Two upright 2.99 mm rods, 20 mm apart, guide a plotter's pen up and down; this bracket holds both ends of each. It is fixed to a flat plate with two M3 threads, 28 mm apart on the centre line. The rods stand 11 mm ahead of that plate, and a clip on each of their ends, outside the bracket, keeps them from sliding out. A slider, 30 mm wide, 10 deep and 26 high, runs on them with a stroke of at least 13 mm, and a lifting plate moves across its front face. The right rod guides; the left one only stops the slider turning, and mustn't make it bind. A 25 N side push at the pen puts up to 32 N fore and aft on each rod. Needed: 1,000 a year.

A channel folded from 2 mm 5052 gives two flanges in one piece. It is 30 mm wide and 44.5 mm high. Inside, 40.5 mm less the 26 mm slider leaves a stroke of 14.5 mm. The flanges reach 15 mm forward. The slider's front is at 16 mm, so the lifting plate passes 1 mm clear.

Folding can't place two rod seats well enough, so they are cut afterwards, both seats of a flange in one set-up. The right rod slides through a 3 mm seat in the upper flange and is pressed into 2.97 mm in the lower one, which takes out its play there. The left rod stands in slots of 3.6 x 3 mm. It can shift sideways if the spacing differs from the slider's, but still resists turning.

Two 3.4 mm holes in the back take the M3 screws.

The model, in OpenSCAD:

```openscad
// Slide frame: x to the right, y up, z forward. Its back lies on z = 0, and y = 0 is its mid-height.

$fn = 96;
eps = 0.01;

CLEAR = 3.4;  // M3
FRAME_W = 30;
FRAME_T = 2;
FRAME_Z = [29, 73.5];  // heights of its lower and upper ends above the table
FRAME_SCREWS = 28;
FRAME_H = FRAME_Z[1] - FRAME_Z[0];
Z_ROD_SEAT = 3;
Z_ROD_X = 10;
Z_ROD_OUT = 11;
Z_ROD_PRESS = 2.97;  // the right rod is pressed into this seat of the lower flange
Z_ROD_FLOAT = 0.6;
SLIDER_T = 10;
LIFT_OUT = Z_ROD_OUT + SLIDER_T / 2;
FRAME_DEEP = LIFT_OUT - 1;  // the lift plate runs clear of the frame's flanges

// A rectangle from y = 0 up, its lower corners rounded
module trough(width, height, r) {
    hull() {
        for (side = [-1, 1])
            translate([side * (width / 2 - r), r]) circle(r);
        translate([-width / 2, r]) square([width, height - r]);
    }
}

// A U of bent sheet that opens to +y, its floor's inside on y = 0; the inner radius is t
module channel(width, lip, t) {
    difference() {
        translate([0, -t]) trough(width, lip, 2 * t);
        trough(width - 2 * t, lip - t + eps, t);
    }
}

module floating_seat() {
    translate([-Z_ROD_X, 0])
        hull()
            for (side = [-1, 1])
                translate([side * Z_ROD_FLOAT / 2, 0]) circle(d = Z_ROD_SEAT);
}

// A bent channel holds both rods
difference() {
    rotate([90, 0, 90])
        linear_extrude(FRAME_W, center = true)
            translate([0, FRAME_T]) channel(FRAME_H, FRAME_DEEP, FRAME_T);

    for (side = [-1, 1])
        translate([0, side * FRAME_SCREWS / 2, -eps])
            cylinder(d = CLEAR, h = FRAME_T + 2 * eps);

    translate([0, 0, Z_ROD_OUT]) rotate([-90, 0, 0]) {
        translate([Z_ROD_X, 0, 0]) {
            cylinder(d = Z_ROD_PRESS, h = 2 * FRAME_H, center = true);
            cylinder(d = Z_ROD_SEAT, h = FRAME_H);
        }
        linear_extrude(2 * FRAME_H, center = true) floating_seat();
    }
}
```
